- Holds a status lamp in the nose of a drone, looking forward.
- Datum: underside of the hub plate, on the centre line; y aft from the hub's centre.
- The plate ends at y = -250. It has 3.4 mm holes at x = ±14, y = -240.
- Lamp: M12 panel type, 9 g, on the centre line 20.5 mm below the plate. Its bezel is 17 mm across and its body runs 16 mm back from the panel; its nut is 14 mm across flats.
- Room: 76 mm between two side frames. The pump's top is 41.5 mm below the plate.
- Constant vibration, rain and spray.
- 120 a year.

A lamp of 9 g needs only a plate to sit in and a flange to hang from, so this is one strip, cut by laser and bent once. I use 2 mm 5052, which takes an inside bend radius of 2 mm without cracking, and anodise it black.

The flange is 44 mm wide and 20 mm deep, with two holes for M3 screws. The face drops at y = -254, just ahead of the hub plate's edge, so the plate doesn't shade the lamp.

A 12.2 mm hole takes the lamp. Below the bend the face narrows from 44 to 24 mm, but it is still nearly 34 mm wide at the lamp, which backs the whole bezel. It ends 32.5 mm below the plate, clear of the pump.

CAD program (CadQuery, mm):

```python
"""Lamp bracket, drawn in its place on the drone: the underside of the hub plate is at z = 498.5, and x and y are the brief's."""

import cadquery as cq

BOTH = (1, -1)
LOWER_T = 1.5
LOWER_TOP = 500
LOWER_Z = LOWER_TOP - LOWER_T
CLEAR = {2: 2.4, 2.5: 2.9, 3: 3.4, 4: 4.5, 5: 5.5}  # ISO 273 medium clearance holes


def mirrored(*corners):
    """Corners on the +x side, followed by their images on the -x side."""
    return [*corners, *[(-x, y) for x, y in corners[::-1] if x]]


LAMP_Z = 478
LAMP_D = 12
LAMP_T, LAMP_BEND, LAMP_Y, LAMP_TAB_Y, LAMP_SCREWS = 2, 2, -254, -234, [(s * 14, -240) for s in BOTH]
LAMP_FACE = mirrored((22, LOWER_Z - LAMP_T - LAMP_BEND), (22, 491), (12, 466))

half, knee = LAMP_FACE[0]
side = (
    cq.Workplane("YZ")
    .polyline([(LAMP_TAB_Y, LOWER_Z), (LAMP_Y, LOWER_Z), (LAMP_Y, knee - 1), (LAMP_Y + LAMP_T, knee - 1),
               (LAMP_Y + LAMP_T, LOWER_Z - LAMP_T), (LAMP_TAB_Y, LOWER_Z - LAMP_T)])
    .close()
    .extrude(half, both=True)
    .edges(cq.selectors.NearestToPointSelector((0, LAMP_Y + LAMP_T, LOWER_Z - LAMP_T)))
    .fillet(LAMP_BEND)
    .edges(cq.selectors.NearestToPointSelector((0, LAMP_Y, LOWER_Z)))
    .fillet(LAMP_BEND + LAMP_T)
)
face = (
    cq.Workplane("XZ", origin=(0, LAMP_Y, 0))
    .polyline(LAMP_FACE)
    .close()
    .extrude(-LAMP_T)
    .edges("|Y and <Z")
    .fillet(4)
)

bracket = (
    side.union(face)
    .copyWorkplane(cq.Workplane("XZ", origin=(0, LAMP_Y, 0)))
    .pushPoints([(0, LAMP_Z)])
    .hole(LAMP_D + 0.2, LAMP_T)
    .copyWorkplane(cq.Workplane("XY", origin=(0, 0, LOWER_Z)))
    .pushPoints(LAMP_SCREWS)
    .hole(CLEAR[3], LAMP_T)
)

result = bracket
```
